- Cuts plastic pipe up to 60.3 mm in a hand cutter, fed by two pawls on its tail. One per tool, 40,000 a year.
- Datum: bolt axis (0, 0), blade shut; y toward the hook, angles from x, the jaw's mouth. It opens 94° clockwise.
- Bolt: 5.88 mm shank, 5.4 kN.
- Pipe: seat of radius 30 centred at (10.4, 42.4). The shut edge lies 1 mm or more beyond it; the open edge clears the pipe. 3 kN at the point.
- Guide faces: 2.8 mm apart.
- Pawl noses: R0.95, centres 50.9 mm from the bolt. The drive nose moves from 224.8° to 234.2° each squeeze, with 2.5 kN; the holding nose seats at 238.8°, with 2.3 kN. 20 squeezes at most.
- The handle must still close after the cut.
- Body stop: 5 mm rib from (43, −11.5) to (42.5, −18.5), for both ends of travel.
- Blade spring: 0.9 mm wire, hooked over the tail's end edge about 37 mm from the bolt, at 338°; it pushes the blade open, and slides along the edge out to about 43 mm in mid-travel.
- Put away wet.

An edge that must stay sharp and not rust, with teeth that carry 2.5 kN, points to 420 stainless hardened to about 54 HRC. I blank it from 2.5 mm strip, mill the teeth while a second 6 mm hole locates it, then harden and grind.

Two straight edges meet in a blunt point 39.2 mm from the bolt. In the largest pipe the cut starts near the point and the edges slice outward. Both lie about 2 mm beyond the seat when shut. Wide facets of 4.35° a side thin the blade, and a honed edge of 18° a side keeps it from chipping.

The tooth pitch is 5.85°: at the end of a squeeze the next tooth stands just over 1° past the holding nose, which drops in. Seventeen teeth give 16 steps. Gullets are R1 for the R0.95 noses, and flanks are undercut about 4° (0.3° round the bolt) so load pulls the pawls in. A plain land follows the last tooth, so the drive pawl can idle. A notch in the spine meets the rib when open.

The part in CadQuery (millimetres):

```python
"""Blade."""

from math import acos, cos, radians, sin, tan
import cadquery as cq


def polar(r, angle):
    return r * cos(radians(angle)), r * sin(radians(angle))


def tooth(root):
    """The corners of a ratchet tooth: a round gullet that seats the pawls, and an undercut flank that keeps them in."""
    return [(*polar(ROOT_R, root), GULLET_R), (*polar(TIP_R, root - UNDERCUT), 0.5), (*polar(TIP_R, root - UNDERCUT + LAND), 0.7)]


BOLT = (0, 0)
BLADE_T, BORE = 2.5, 6
BEVELS = [(0.2, 4.35), (0, 18)]  # height at the edge and angle, of the wide facets and of the honed edge
HEEL_ANGLE = 123.7
HEEL, POINT = polar(12.2, HEEL_ANGLE), polar(39.2, HEEL_ANGLE)
TIP = (POINT[0], 80.5)  # inside the hook
EDGE = [HEEL, POINT, (TIP[0], TIP[1] + 10)]
TEETH, ROOT_R, TIP_R, GULLET_R = 17, 48.9, 52.5, 1
PITCH, LAST_TOOTH, UNDERCUT, LAND = 5.85, 235, 0.3, 1  # degrees
SECTOR, IDLE_R = (221, 334.5), 51  # after the last tooth the drive pawl idles on a plain land
RATCHET = [corner for k in range(TEETH) for corner in tooth(LAST_TOOTH + k * PITCH)]
SPRING_FLANK = [(*polar(ROOT_R, SECTOR[1]), 1), (*polar(33, 340), 2)]  # the blade spring leans on it
SPINE = [(38, 0, 10), (22.6, 36.5, 7), (7.9, 41.3, 2.6), (7.9, 47.3, 2.6), (15, 47.7, 0.5), (7.5, 65, 80), (-4.2, 82.5, 2)]
BLADE = [(*TIP, 0), (*POINT, 0), (*polar(10, HEEL_ANGLE), 1.5), (*polar(13, 185), 6), (*polar(17, SECTOR[0]), 5),
         (*polar(IDLE_R, SECTOR[0]), 1.5), (*polar(IDLE_R, LAST_TOOTH - 3.2), 1), *RATCHET, *SPRING_FLANK, *SPINE]
WINDOWS, WINDOW_D = [polar(30, 255), polar(30, 303)], 20  # lighten the sector
TOOLING_HOLE = polar(40, 279)  # locates the blade while its teeth are cut


def outline(corners, z):
    """A closed wire at height z from its corners, each with a radius or 0; the first one is sharp."""
    wire = cq.Workplane("XY", origin=(0, 0, z)).moveTo(*corners[0][:2])
    for before, corner, after in zip(corners, corners[1:], corners[2:] + corners[:1]):
        p, r = cq.Vector(*corner[:2]), corner[2]
        if not r:
            wire = wire.lineTo(p.x, p.y)
            continue
        u = (cq.Vector(*before[:2]) - p).normalized()
        v = (cq.Vector(*after[:2]) - p).normalized()
        half = acos(u.dot(v)) / 2
        start, end = p + u * (r / tan(half)), p + v * (r / tan(half))
        middle = p + (u + v).normalized() * (r / sin(half) - r)
        wire = wire.lineTo(start.x, start.y).threePointArc((middle.x, middle.y), (end.x, end.y))
    return wire.close()


def bevel(edge_z, angle):
    """What the wheel takes off the front of the blade along both facets."""
    high = BLADE_T / 2 + 0.1
    across = cq.Plane(origin=(*HEEL, 0), xDir=(*polar(1, HEEL_ANGLE - 90), 0), normal=(*polar(-1, HEEL_ANGLE), 0))
    return (
        cq.Workplane(across)
        .polyline([(-1, edge_z - tan(radians(angle))), ((high - edge_z) / tan(radians(angle)), high), (-1, high)])
        .close()
        .sweep(cq.Workplane("XY").polyline(EDGE), transition="right")
    )


blade = (
    outline(BLADE, -BLADE_T / 2)
    .extrude(BLADE_T)
    .faces(">Z").workplane(origin=(0, 0, 0))
    .pushPoints([BOLT, TOOLING_HOLE]).hole(BORE)
    .faces(">Z").workplane(origin=(0, 0, 0))
    .pushPoints(WINDOWS).hole(WINDOW_D)
)
for edge_z, angle in BEVELS:
    ground = bevel(edge_z, angle)
    blade = blade.cut(ground).cut(ground.mirror("XY"))

result = blade
```
